Rear section of the top deck on a robot's cabinet. It carries the operator panel and lets the arm's cables out. Datum: x forward and y left from the cabinet's reference centre; upper face level with the next deck section.

- Supports below: posts with M6 threads at (−340, ±224); a thick plate from x = −115 forward, with M5 threads at (−106, ±180).
- Rear panel at x = −360, side panels at y = ±244, next section from x = −95.6. Screw heads must lie flush.
- Operator panel body: x −258 to −178, y −126 to 128, reaching through the deck. Its four M3 screws end 1 mm below the surface at x = −259 and −177, y = −135 and 137.
- Its mounting plate lies on top: M4 at x = −331 and −153, y = −135 and 150; two 9 mm holes at (−310, 72) and (−310, −28) continue downward.
- Five cables, up to 12 mm thick, pass around (−132, 0) in a rubber plate of 32 × 76 mm bonded below.
- A person leans on it with 300 N.
- 100 a year.

Flush screws and threads for the panel plate call for a solid plate. I use 6 mm 6061-T6, laser-cut, with edges broken and holes then drilled, tapped and countersunk. An M6 countersink takes 3.4 mm, so metal remains under the head.

The weakest place is the strip behind the operator panel, 101 mm wide and about 408 mm between the posts. A 300 N push at its middle gives 30.6 N m. Less one 9 mm hole, that is 6 × 30,600 / (92 × 6²) = 55 MPa. It springs about 3 mm and recovers.

The panel's opening leaves 1 mm all round its body. Four 6 mm holes clear the tips of the M3 screws. The cable opening is 22 × 60 mm, which leaves the rubber plate a bonding rim of 4 mm or more. The front edge stops at x = −96.4, so it rests 18.6 mm deep on the thick plate and leaves a 0.8 mm seam.

CAD program (FreeCAD, mm):

```python
"""Rear deck."""

import FreeCAD as App
import Part
from FreeCAD import Vector

DECK_TOP = 715
CAB_REAR = -360
CAB_Y = 244
PLATE = 6
POST = 40
CAB_CEILING = DECK_TOP - PLATE
POST_Y = CAB_Y - POST / 2
DECK_SEAMS = (-96, 46)
CABLE_HOLE = (-132, 0)
DECK_HOLES = ((-310, 72), (-310, -28))
CONSOLE_PLATE, CONSOLE = (-340, -144, -145, 160), (-264, -172, -140, 142)
CLEARANCE = {2: 2.4, 2.5: 2.9, 3: 3.4, 4: 4.5, 5: 5.5, 6: 6.6, 8: 9, 10: 11}


def hole(x, y, d):
    """Cutter for a plain hole through the deck; threads are plain, at their major diameter."""
    return Part.makeCylinder(d / 2, PLATE, Vector(x, y, CAB_CEILING))


def clear(x, y, m):
    """Clearance hole for a metric screw, countersunk for ISO 10642."""
    r = CLEARANCE[m] / 2
    sink = 2.24 * m
    deep = sink / 2 - r
    shank = Part.makeCylinder(r, PLATE - deep, Vector(x, y, CAB_CEILING))
    head = Part.makeCone(r, sink / 2, deep, Vector(x, y, DECK_TOP - deep))
    return shank.fuse(head)


def grid(xs, ys):
    return [(x, y) for x in xs for y in ys]


def both(size):
    return (-size, size)


def block(x0, x1, y0, y1, z0, z1, r=0):
    box = Part.makeBox(x1 - x0, y1 - y0, z1 - z0, Vector(x0, y0, z0))
    if r:
        upright = [e for e in box.Edges if e.BoundBox.ZLength > (z1 - z0) / 2]
        box = box.makeFillet(r, upright)
    return box


CORNER_BOLTS = [clear(CAB_REAR + POST / 2, y, 6) for y in both(POST_Y)]
DECK_BOLTS = [clear(-106, y, 5) for y in both(180)]
CONSOLE_PLATE_HOLES = grid((CONSOLE_PLATE[0] + 9, CONSOLE_PLATE[1] - 9), (CONSOLE_PLATE[2] + 10, CONSOLE_PLATE[3] - 10))
CONSOLE_HOLES = grid((CONSOLE[0] + 5, CONSOLE[1] - 5), (CONSOLE[2] + 5, CONSOLE[3] - 5))


def console_cutout(play):
    x0, x1, y0, y1 = CONSOLE
    return block(x0 + 6 - play, x1 - 6 + play, y0 + 14 - play, y1 - 14 + play, CAB_CEILING, DECK_TOP, 4)


part = block(CAB_REAR, DECK_SEAMS[0] - 0.4, -CAB_Y, CAB_Y, CAB_CEILING, DECK_TOP)
part = part.cut(console_cutout(1))
part = part.cut(block(CABLE_HOLE[0] - 10, CABLE_HOLE[0] + 12, -30, 30, CAB_CEILING, DECK_TOP, 10))

holes = [*CORNER_BOLTS, *DECK_BOLTS]
holes += [hole(x, y, 4) for x, y in CONSOLE_PLATE_HOLES]
holes += [hole(x, y, 9) for x, y in DECK_HOLES]
holes += [hole(x, y, 6) for x, y in CONSOLE_HOLES]
for cutter in holes:
    part = part.cut(cutter)

result = part
Part.show(result)
```
